- Hangs a print head in front of a beam, from a guide block under it, and tows a cable chain behind it. 400 a year.
- Datum: the bracket's lower front edge, at its middle; x right, y back, z up.
- Block above: M3 on 20 × 20 mm, centred at y 25. The 5 mm base of a belt anchor lies between block and bracket. The beam is a channel, open below, over y 9 to 77 and from z 5 upward.
- Head: slides 91 mm on the front and is clamped by two M4 screws 46 mm apart, into a 4.76 mm bar behind the plate. Its keys are 9 mm wide and sweep z 20 to 129. Two 4 mm dowels at x −2.5, z 11 and 42 guide it.
- Chain end: M3 at x 2.9 and 14.9, y 94.5, on a face at z 53.3.
- Home sensor: 6 mm slot at x −13, y 67, reached from below, up to z 20.
- A sensor on the head at x 6.5 must lose sight of the bracket below z 10.
- Load: 100 N down, 70 mm in front.

Everything hangs on one folded piece of 3.04 mm stainless 304: a front plate, a foot under the beam, and an arm that rises behind it to the chain. One piece keeps the dowels, the block's holes and the chain's face in fixed relation, with no joints to slip.

The plate is 66 mm wide and 135 mm high. Its two slots are 9.5 mm wide, for 9 mm keys, and 46 mm apart; their ends stop the head. The dowel holes are reamed 0.02 mm under size for a press fit.

A 12 mm gap through the front bend gives the height sensor its edge at z 10. It also makes the weakest section, 33 mm wide in the foot. There 100 N acts at 79 mm: 7,900 / 51 = 155 MPa, under the 205 MPa or so of this steel's yield. Thinner sheet of 2.5 mm would reach 230 MPa.

A 10 mm tongue, folded up from the foot, is the home flag.

The model, in CadQuery:

```python
"""Head bracket."""

from math import cos, hypot, radians, sin
import cadquery as cq

FRAME = 1.52
HEAVY = 3.04
CLEAR = {3: 3.4, 4: 4.5, 5: 5.5}  # ISO 273, medium
RELIEF = 0.6  # the plate starts to widen this far above the bend
LEAD_IN = 0.3
PRESS = 0.02
BLOCK_H = 13
BLOCK_HOLES = 20
DECK_Z = 80
ANCHOR_BASE = 5
BELT_OFF = 27
FLAG_L = 10
FLAG_GAP = 8
BRIDGE_H = 130
BEAM_Z = DECK_Z + BRIDGE_H
SHELF_Z = -47.5
HEAD_X = 134
X_BELT_Y = 43
SEAT_T = 7
RAIL_Y, RAIL_Z = X_BELT_Y - BELT_OFF, -FRAME - SEAT_T
CHAIN_Y = 85.5
CHAIN_W = 25
CHAIN_H = 18
CHAIN_PITCH = 22
CHAIN_START = 167
MOVING_END = 36
CHAIN_HOLES = (16, 28)
LYING = 16
CHAIN_RISE = [0] * LYING + [15, 55, 95, 140, 165, 173, 176, 178, 179, 179] + [180] * 7  # each link's angle, from the fixed end
CHAIN_PINS = [(CHAIN_START - CHAIN_PITCH * sum(cos(radians(a)) for a in CHAIN_RISE[:k]), SHELF_Z + CHAIN_H / 2 + CHAIN_PITCH * sum(sin(radians(a)) for a in CHAIN_RISE[:k])) for k in range(len(CHAIN_RISE) + 1)]
CHAIN_MOVING = [CHAIN_PINS[-1][0] + MOVING_END + d for d in CHAIN_HOLES]
CHAIN_SEAT_Z = CHAIN_PINS[-1][1] - CHAIN_H / 2
BRACKET_Y, BRACKET_Z = -9, RAIL_Z - BLOCK_H - ANCHOR_BASE - HEAVY  # the datum's place, from the beam's top front edge
BRACKET_W, BRACKET_H, BRACKET_FOOT, BRACKET_KNEE = 66, 135, 45, 26
CHAIN_ARM_X, CHAIN_ARM_Y, FLAG_X, FLAG_Y = -5, 81.5, -13, 67
ARM_TOP, ARM_TAPPED = CHAIN_SEAT_Z - BRACKET_Z, [(x - HEAD_X, CHAIN_Y - BRACKET_Y) for x in CHAIN_MOVING]
SLOT_X, SLOT_W, Z_DOWN, Z_UP = 23, 9.5, 46, 45
GUIDE_X = -2.5
GUIDE_Z = (11, 42)
DOWEL_D = 4
GUIDE_DOWELS = [(GUIDE_X, z) for z in GUIDE_Z]
GAP_X, GAP_TOP, GAP_BACK, GAP_R = (2, 14), 10, 9, 2  # a gap through the bend: the height sensor loses the bracket at its top edge
HEAD_Z = 143
KEY_LOW = 108
KEY_HIGH = 117
HEAD_ON_BRACKET = HEAD_Z - BEAM_Z - BRACKET_Z


def at(*places):
    """Filter for the edges along x that pass through the places (y, z)."""
    return lambda e: any(hypot(e.Center().y - y, e.Center().z - z) < 0.01 for y, z in places)


t, half, foot = HEAVY, BRACKET_W / 2, BRACKET_FOOT / 2
seat, chain_y, flag_y = ARM_TOP - t, CHAIN_Y - BRACKET_Y, FLAG_Y + t / 2
rear, low, high = chain_y + CHAIN_W / 2, HEAD_ON_BRACKET + KEY_LOW - Z_DOWN, HEAD_ON_BRACKET + KEY_HIGH + Z_UP
gap_w = GAP_X[1] - GAP_X[0]
flag_top = -FRAME - FLAG_GAP - BRACKET_Z

# slotted plate, foot under the beam, and the arm that tows the chain
strip = (
    cq.Workplane("YZ")
    .polyline([
        (0, BRACKET_H), (0, 0), (CHAIN_ARM_Y, 0), (CHAIN_ARM_Y, seat), (rear, seat),
        (rear, ARM_TOP), (CHAIN_ARM_Y - t, ARM_TOP), (CHAIN_ARM_Y - t, t), (t, t), (t, BRACKET_H),
    ])
    .close()
    .extrude(foot, both=True)
    .edges("|X").filter(at((0, 0), (CHAIN_ARM_Y, 0), (CHAIN_ARM_Y - t, ARM_TOP))).fillet(2 * t)
    .edges("|X").filter(at((t, t), (CHAIN_ARM_Y - t, t), (CHAIN_ARM_Y, seat))).fillet(t)
)
beside_arm = cq.Workplane("XY", origin=(-foot, flag_y - 3 * t, 0)).box(
    CHAIN_ARM_X + foot, rear - flag_y + 3 * t, BRACKET_H, centered=False
)
plate = (
    cq.Workplane("XZ")
    .polyline([
        (-foot, 2 * t + RELIEF), (foot, 2 * t + RELIEF), (half, BRACKET_KNEE),
        (half, BRACKET_H), (-half, BRACKET_H), (-half, BRACKET_KNEE),
    ])
    .close()
    .extrude(-t)
    .edges("|Y").filter(lambda e: abs(e.Center().z - BRACKET_KNEE) < 0.01).fillet(8)
    .edges("|Y and >Z").fillet(5)
)

# home flag
flag = (
    cq.Workplane("YZ", origin=(FLAG_X - FLAG_L / 2, 0, 0))
    .polyline([
        (flag_y - 4 * t, 0), (flag_y, 0), (flag_y, flag_top),
        (flag_y - t, flag_top), (flag_y - t, t), (flag_y - 4 * t, t),
    ])
    .close()
    .extrude(FLAG_L)
    .edges("|X").filter(at((flag_y, 0))).fillet(2 * t)
    .edges("|X").filter(at((flag_y - t, t))).fillet(t)
)

# the height sensor's gap, in plate and foot
plate_gap = (
    cq.Workplane("XY", origin=(GAP_X[0], 0, -t))
    .box(gap_w, 2 * t, GAP_TOP + t, centered=False)
    .edges("|Y").fillet(GAP_R)
)
foot_gap = (
    cq.Workplane("XY", origin=(GAP_X[0], 0, 0))
    .box(gap_w, GAP_BACK, t, centered=False)
    .edges("|Z").fillet(GAP_R)
)

slots = (
    cq.Workplane("XZ")
    .pushPoints([(k * SLOT_X, (low + high) / 2) for k in (-1, 1)])
    .slot2D(high - low + SLOT_W, SLOT_W, 90)
    .extrude(-t)
)
block_holes = (
    cq.Workplane("XY", origin=(0, RAIL_Y - BRACKET_Y, 0))
    .rarray(BLOCK_HOLES, BLOCK_HOLES, 2, 2)
    .circle(CLEAR[3] / 2)
    .extrude(t)
)
tapped_holes = (
    cq.Workplane("XY", origin=(0, 0, seat))
    .pushPoints(ARM_TAPPED)
    .circle(3 / 2)
    .extrude(t)
)

bracket = (
    strip.cut(beside_arm)
    .union(plate)
    .union(flag)
    .cut(slots)
    .cut(plate_gap)
    .cut(foot_gap)
    .cut(block_holes)
    .cut(tapped_holes)
    .copyWorkplane(cq.Workplane("XZ"))
    .pushPoints(GUIDE_DOWELS)
    .cskHole(DOWEL_D - PRESS, DOWEL_D + 2 * LEAD_IN, 90, depth=t)
)

result = bracket
```
